- Needed: 120 a year, three per machine.
- The part sits inside the foot of a hollow steel leg and takes two M12 screws that come up from below. They hold the leg to a heavy base.
- Datum: centre of the leg, on top of the foot plate that closes it.
- Screws: at (0, ±40) mm, pointing up, ending 17.2 mm above the datum face. The foot plate has 13.5 mm clearance holes there.
- Room: the leg's inside is 92 mm along x and 142.9 mm along y, 680 mm high.
- Load: about 26 kN of tightening force per screw. The base's weight adds 1.7 kN per foot when the machine is lifted.
- The machine stands in sewage. The inside of the leg must stay airtight for life, also with the screws out.

The screws need deep threads, yet no hole may open into the leg. A nut or a through-tapped plate would leak along the thread, so the threads are blind, in a solid block.

I saw it from S355 flat bar, 38.1 × 116 × 31.75 mm, and weld it to the foot plate all round. That weld seals the joint. The block leaves 13 mm at each end and 27 mm at each side of the leg's inside, so it enters freely with its weld.

Each M12 thread is 21 mm deep. The screw uses 17.2 mm of it, 1.4 diameters, which suits full tightening in this steel. The drilled hole ends about 26.4 mm up, which leaves over 5 mm of solid metal above its point.

The threads are drilled and tapped after welding, in line with the foot plate's holes, because the weld would pull them out of place.

The model, in FreeCAD:

```python
"""Foot block."""

import math
import FreeCAD as App
import Part
from FreeCAD import Vector


def tan(a):
    return math.tan(math.radians(a))


PITCH = {3: 0.5, 4: 0.7, 5: 0.8, 6: 1, 8: 1.25, 10: 1.5, 12: 1.75, 16: 2, 20: 2.5, 24: 3}
CORE = {3: 2.5, 4: 3.3, 5: 4.2, 6: 5, 8: 6.8, 10: 8.5, 12: 10.2, 16: 14, 20: 17.5, 24: 21}
POINT = 140  # drill point
FOOT_SCREWS = [(1184, 40), (1184, -40)]  # from below, inside the leg
FOOT_BLOCK = (38.1, 116, 31.75)  # seal-welded on the foot plate, so that the screws' blind threads leave the leg shut
FOOT_THREAD = 21


def drill_depth(m, depth):
    return depth + 2 * PITCH[m]


def tapped(m, depth):
    """A blind thread, down from z = 0, with its drilled end."""
    r, deep = CORE[m] / 2, drill_depth(m, depth)
    down = Vector(0, 0, -1)
    thread = Part.makeCylinder(m / 2, depth, Vector(0, 0, 0), down)
    core = Part.makeCylinder(r, deep - depth, Vector(0, 0, -depth), down)
    point = Part.makeCone(r, 0, r / tan(POINT / 2), Vector(0, 0, -deep), down)
    return thread.multiFuse([core, point]).removeSplitter()


FOOT_BLOCK_HOLES = [(0, y) for _, y in FOOT_SCREWS]

length, width, height = FOOT_BLOCK
block = Part.makeBox(length, width, height, Vector(-length / 2, -width / 2, 0))

hole = tapped(12, FOOT_THREAD)
hole.rotate(Vector(0, 0, 0), Vector(1, 0, 0), 180)
for x, y in FOOT_BLOCK_HOLES:
    block = block.cut(hole.translated(Vector(x, y, 0)))

result = block
Part.show(result)
```
